This gear turns the input of the hollow reducer in a robot's base; 300 a year, running in grease.

Heights count from the gear's underside. The reducer's input shaft ends at +2 mm: 112 mm across, with six M5 threads on a 100 mm circle. A fixed cable tube, 60 mm outside, passes up the middle. A thin ball bearing, 80 × 100 × 10 mm, steadies the gear from +16 to +26 mm.

The motor's pinion has 22 teeth of module 2, is 18 mm wide and stands 107 mm off the axis. The room is 180 mm across, with its roof at +17 mm outside the bearing.

Peak torque is 80 N m, top speed 1,210 r/min. Fits and run-out can shift the centres by 0.2 mm, and the teeth must not bind. Our shop can grind bores and seats but not gear teeth.

The centre distance fixes the teeth: 107 − 22 = 85 at module 2, so 174 mm over the tips in a room of 180. At peak they carry 80 / 0.085 = 940 N, light work for a 14 mm face in 16MnCr5.

The blank is turned, hobbed and case hardened. As the flanks can't be ground, the gear is held on pins in its teeth while the pilot and bearing seat are ground, so both run true to the teeth. Each tooth is thinned by 0.1 mm. With the same on the pinion, the 0.2 mm of backlash bears 0.27 mm of centre error.

A recess 112 mm wide and 2 mm deep centres the gear on the shaft. Six counterbored M5 holes clamp it, and friction carries the torque. The 64 mm bore clears the tube by 2 mm a side. The bearing seat is 80.02 mm, for a light press fit against a shoulder.

CAD program (CadQuery, mm):

```python
"""Centre gear."""

import math
import cadquery as cq

LEAD_IN = 0.5
TIGHT = 0.02
CLEAR = {3: 3.4, 4: 4.5, 5: 5.5, 6: 6.6, 8: 9, 10: 11, 12: 13.5}
SINK = {4: 8, 5: 10, 6: 11, 8: 15, 10: 18, 12: 20}  # counterbores
CENTRE_BEARING_BORE = 80
CENTRE_BEARING_WIDTH = 10
CENTRE_GEAR_MODULE = 2
CENTRE_GEAR_TEETH = 85
CENTRE_GEAR_WIDTH = 14
CENTRE_GEAR_BACKLASH = 0.1
CENTRE_GEAR_UNDER = 215
CENTRE_GEAR_PILOT = 2
CENTRE_SHAFT = 112
CENTRE_PCD = 100
CENTRE_BORE = 64
CENTRE_BEARING_AT = 231


def polar(r, angle):
    return r * math.cos(math.radians(angle)), r * math.sin(math.radians(angle))


def spin(profile):
    """Revolves a profile of (radius, height) about the Z axis."""
    return cq.Workplane("XZ").polyline(profile).close().revolve(360, (0, 0), (0, 1))


def flank(module, teeth, backlash, height):
    """Half the thickness of an involute tooth, as an angle, at a height over the pitch circle."""
    pitch, pressure = module * teeth / 2, math.radians(20)
    here = math.acos(pitch * math.cos(pressure) / (pitch + height))
    return (math.pi * module / 2 - backlash) / (2 * pitch) + math.tan(pressure) - pressure - math.tan(here) + here


def spur(module, teeth, backlash):
    """The outline of a spur gear with a tooth on +x."""
    pitch = module * teeth / 2
    root, tip = -1.25 * module, module
    middle = (2 * root + tip) / 3

    def at(k, side, height):
        return polar(pitch + height, 360 * k / teeth + side * math.degrees(flank(module, teeth, backlash, height)))

    outline = cq.Workplane("XY").moveTo(*at(0, -1, root))
    for k in range(teeth):
        outline = (
            outline.threePointArc(at(k, -1, middle), at(k, -1, tip))
            .threePointArc(at(k, 0, tip), at(k, 1, tip))
            .threePointArc(at(k, 1, middle), at(k, 1, root))
            .threePointArc(at(k + 0.5, 0, root), at(k + 1, -1, root))
        )
    return outline.close()


def ending(r, z, c=LEAD_IN):
    """Going up the outside: a chamfered corner where the side of radius r ends in a face."""
    return [(r, z - c), (r - c, z)]


def entering(r, z, c=LEAD_IN):
    """Going down the inside: the chamfered mouth of a bore."""
    return [(r + c, z), (r, z - c)]


def leaving(r, z, c=LEAD_IN):
    """Going down the inside: the chamfered lower mouth of a bore."""
    return [(r, z + c), (r + c, z)]


CENTRE_HUB = CENTRE_BEARING_AT - CENTRE_GEAR_UNDER
CENTRE_HUB_TOP = CENTRE_HUB + CENTRE_BEARING_WIDTH

hub = spin([
    (0, CENTRE_GEAR_WIDTH),
    (CENTRE_BEARING_BORE / 2 + 4, CENTRE_GEAR_WIDTH),
    (CENTRE_BEARING_BORE / 2 + 2.5, CENTRE_HUB),
    ((CENTRE_BEARING_BORE + TIGHT) / 2, CENTRE_HUB),
    *ending((CENTRE_BEARING_BORE + TIGHT) / 2, CENTRE_HUB_TOP),
    (0, CENTRE_HUB_TOP),
])
bore = spin([
    (0, CENTRE_HUB_TOP),
    *entering(CENTRE_BORE / 2, CENTRE_HUB_TOP),
    (CENTRE_BORE / 2, CENTRE_GEAR_PILOT),
    (CENTRE_SHAFT / 2, CENTRE_GEAR_PILOT),
    *leaving(CENTRE_SHAFT / 2, 0),
    (0, 0),
])

gear = (
    spur(CENTRE_GEAR_MODULE, CENTRE_GEAR_TEETH, CENTRE_GEAR_BACKLASH)
    .extrude(CENTRE_GEAR_WIDTH)
    .union(hub)
    .cut(bore)
)

# screw holes
result = (
    gear.copyWorkplane(cq.Workplane("XY", origin=(0, 0, CENTRE_GEAR_WIDTH)))
    .polarArray(CENTRE_PCD / 2, 0, 360, 6)
    .cboreHole(CLEAR[5], SINK[5], 5.5, CENTRE_GEAR_WIDTH)
)
```
